A leg tube of a walking exoskeleton ends in a fork that swings sideways on a cross piece. This pin joins the two. Positions are measured along the pin from the cross's middle.

- It must stay fixed in the cross, whose hole is reamed to 9.93 mm and is 21.8 mm long.
- It turns in two PTFE-lined bushes in the fork's ears, 10 mm bore, from 11 to 20 mm on each side. The ears' outer faces lie at ±20 mm.
- The fork floats by 0.1 mm each way on the cross; the pin must not pinch it, and it must not come off.
- Worst load: 5.1 kN on one bush, when the flexion torque of 60 Nm and the sideways drive's 1,400 N, acting 54 mm from the middle, add up.
- It goes in from one side, and a workshop must be able to pull it out again.
- 40 a year.

The worst bush bears at its middle, 4.6 mm outside the cross, so the pin bends with 5,100 × 4.6 = 23 Nm. With a 5 mm bore its section modulus is 91 mm³, which gives about 257 MPa. That, and a running surface for lined bushes, call for 42CrMo4, turned, hardened and ground.

One ground diameter does both jobs. At 9.97 mm it has 0.03 mm of play in the bushes and 0.04 mm of interference in the cross, so it passes the first bush freely and then presses into the cross.

A 14 mm head and a groove for a retaining washer stand 40.4 mm apart, which leaves 0.2 mm beyond each ear. Only the press sets that gap: push the ear at the head against the cross, which adds the float of 0.1 mm, and press until a 0.3 mm feeler only just slides under the head. Driven on until its head meets the ear, the pin would pinch the fork; stopped short, its washer would. The bore costs only 6% of the bending strength. At the head it is threaded M6 for a puller.

The part in build123d (millimetres):

```python
"""Pivot pin. z runs along it from the underside of its head, which lies 20.2 mm from the cross's middle."""

import math
from build123d import *

BUSH_PLAY = 0.03
LEAD_IN = 0.4
PITCH = {2.5: 0.45, 3: 0.5, 4: 0.7, 5: 0.8, 6: 1.0}
CORE = {2.5: 2.05, 3: 2.5, 4: 3.3, 5: 4.2, 6: 5.0}
DRILL_POINT = 140
END_FLOAT = 0.2
FORK_OUT = 20
PIN_D = 10
PIN_SHANK = PIN_D - BUSH_PLAY
PIN_GRIP, PIN_END, PIN_PULLER, PIN_CLIP = 2 * (FORK_OUT + END_FLOAT), 3, 6, (8, 16, 1)  # groove, outside and thickness of a DIN 6799 washer
SUB = Mode.SUBTRACT
Z = Vector(0, 0, 1)


def joined_up(corners):
    """A face from corners, each one point or the three points of an arc, with straight lines between them."""
    edges = []
    for corner, following in zip(corners, corners[1:] + corners[:1]):
        if len(corner) == 3:
            edges.append(Edge.make_three_point_arc(*corner))
        if (following[0] - corner[-1]).length > 1e-6:
            edges.append(Edge.make_line(corner[-1], following[0]))
    return Face(Wire(edges))


def spin(*points, at=(0, 0, 0), way=Z, mode=Mode.ADD):
    """Revolves a section of points (diameter, place on the axis), or (diameter, place, chamfer)."""
    flat, corners = [Vector(p[0] / 2, p[1]) for p in points], []
    for k, point in enumerate(points):
        near = (flat[k - 1], flat[(k + 1) % len(flat)])
        corners += [[flat[k] + (n - flat[k]).normalized() * point[2]] for n in near] if len(point) > 2 else [[flat[k]]]
    plane = Plane(at, z_dir=way)
    revolve(Plane(at, x_dir=plane.x_dir, z_dir=-plane.y_dir) * joined_up(corners), Axis(at, way), mode=mode)


def tube(outer, inner, start, end, edge=0, **where):
    """A ring or a round bar, its outer edges chamfered."""
    chamfer_of = (edge,) if edge else ()
    spin((inner, start), (outer, start, *chamfer_of), (outer, end, *chamfer_of), (inner, end), **where)


def hole(at, way, *steps, lead=0, point=False):
    """A stepped hole from a face: each step is (diameter, depth); lead chamfers its mouth, and point adds the drill's cone."""
    section, depth = [(0, 0), *([(steps[0][0] + 2 * lead, 0)] if lead else [])], lead
    for diameter, end in steps:
        section += [(diameter, depth), (diameter, end)]
        depth = end
    tip = steps[-1][0] / 2 / math.tan(math.radians(DRILL_POINT / 2)) if point else 0
    spin(*section, (0, depth + tip), at=at, way=way, mode=SUB)


def tapped(at, way, size, engaged):
    """A blind thread for a screw that goes in so far."""
    thread = round(engaged + 2 * PITCH[size], 1)
    hole(at, way, (size, thread), (CORE[size], round(thread + 2 * PITCH[size], 1)), point=True)


diameter = PIN_SHANK
grip = PIN_GRIP
clipped = True

head, (groove, _, width) = round(diameter) + 4, PIN_CLIP
with BuildPart() as part:
    spin((0, -2.5), (head, -2.5, LEAD_IN), (head, 0), (diameter, 0), (diameter, grip + clipped * PIN_END, LEAD_IN), (0, grip + clipped * PIN_END))
    if clipped:
        tube(head, groove, grip, grip + width + 0.05, mode=SUB)
        hole((0, 0, -2.5), Z, (PIN_PULLER, 6), (CORE[PIN_PULLER], grip + PIN_END + 2.5))
    else:
        tapped((0, 0, -2.5), Z, 3, 3)

result = part.part
```
